Design the iron sheet for the stator of a slow outer-rotor motor: twelve sheets to a motor, 120,000 a year.

The sheets stack on a seat 24.5 mm across that has a flat 11.75 mm from the axis, facing 45° from the first tooth. Around them turns a 14-pole magnet ring, 39 mm inside. It may run out by 0.1 mm.

There are twelve teeth, each with its own coil: 120 turns of wire, 0.2 mm over the enamel, wound in place. The finished stack gets a 0.1 mm insulating skin in the slots and may be up to 5 mm high. The motor gives 0.04 N m and runs at up to 120 rpm, in air of up to 50 °C.

At 120 rpm and seven pole pairs the field changes at 14 Hz, so iron loss is small and ordinary 0.35 mm M270-35A will do. Twelve sheets make 4.2 mm. A progressive die punches bore and slots and then blanks the rim, which pays at 120,000 a year.

The rim is 38.2 mm across, leaving a 0.4 mm gap to the magnet, four times the run-out. The bore is 24.6 mm with its flat at 11.8 mm: 0.05 mm for glue, and one way to fit.

Teeth are 2.6 mm wide and straight from radius 14 to 17.8 mm, so a coil keeps one width. 120 turns need 4.8 mm², and a build of 1.5 mm over 3.4 mm of tooth gives 5.1 mm². The yoke carries half a tooth's flux, so it needs 1.3 mm; it has at least 1.5 mm.

Wide tips gather the magnet's flux and leave 1.6 mm openings for winding. Slot corners have a 0.2 mm radius.

The model, in build123d:

```python
"""Stator lamination."""

import math
from build123d import *

MAGNET_ID = 39
TEETH = 12
AIR_GAP = 0.4
STATOR_D = MAGNET_ID - 2 * AIR_GAP
STATOR_BORE_D, FLAT_R, FLAT_ANGLE = 24.6, 11.8, 45  # the flat carries the torque
TOOTH_W, TOOTH_ROOT, TOOTH_NECK, SLOT_OPENING, SLOT_CORNER_R = 2.6, 14, 17.8, 1.6, 0.2
SHEET_T = 0.35


def polar(r, angle, z=0):
    return r * math.cos(math.radians(angle)), r * math.sin(math.radians(angle)), z


def slot_outline():
    """One slot, from outside the stator in along the first tooth and out along the second."""
    half, beyond = math.pi / TEETH, STATOR_D / 2 + 0.2
    side = lambda x: (x, x * math.tan(half) - SLOT_OPENING / 2 / math.cos(half))
    near = [side(beyond), side(TOOTH_NECK), (TOOTH_NECK, TOOTH_W / 2), (TOOTH_ROOT, TOOTH_W / 2)]
    c, s = math.cos(2 * half), math.sin(2 * half)
    return near + [(c * x + s * y, s * x - c * y) for x, y in reversed(near)]


def toothed_disc(radius, skin=0):
    """A disc less the twelve slots, each made smaller by skin."""
    with BuildSketch() as slot:
        Polygon(*slot_outline()[::-1], align=None)
        fillet(slot.vertices().sort_by_distance((0, 0, 0))[:6], SLOT_CORNER_R)
        if skin:
            offset(amount=-skin)
    with BuildSketch() as disc:
        Circle(radius)
        with PolarLocations(0, TEETH):
            add(slot.sketch, mode=Mode.SUBTRACT)
    return disc.sketch


def stator_bore(play=0):
    with BuildSketch() as bore:
        Circle(STATOR_BORE_D / 2 + play)
        split(bisect_by=Plane(polar(FLAT_R + play, FLAT_ANGLE), z_dir=polar(-1, FLAT_ANGLE)))
    return bore.sketch


disc, bore = toothed_disc(STATOR_D / 2), stator_bore()
with BuildPart() as lamination:
    extrude(disc, amount=SHEET_T)
    extrude(bore, amount=SHEET_T, mode=Mode.SUBTRACT)

result = lamination.part
```
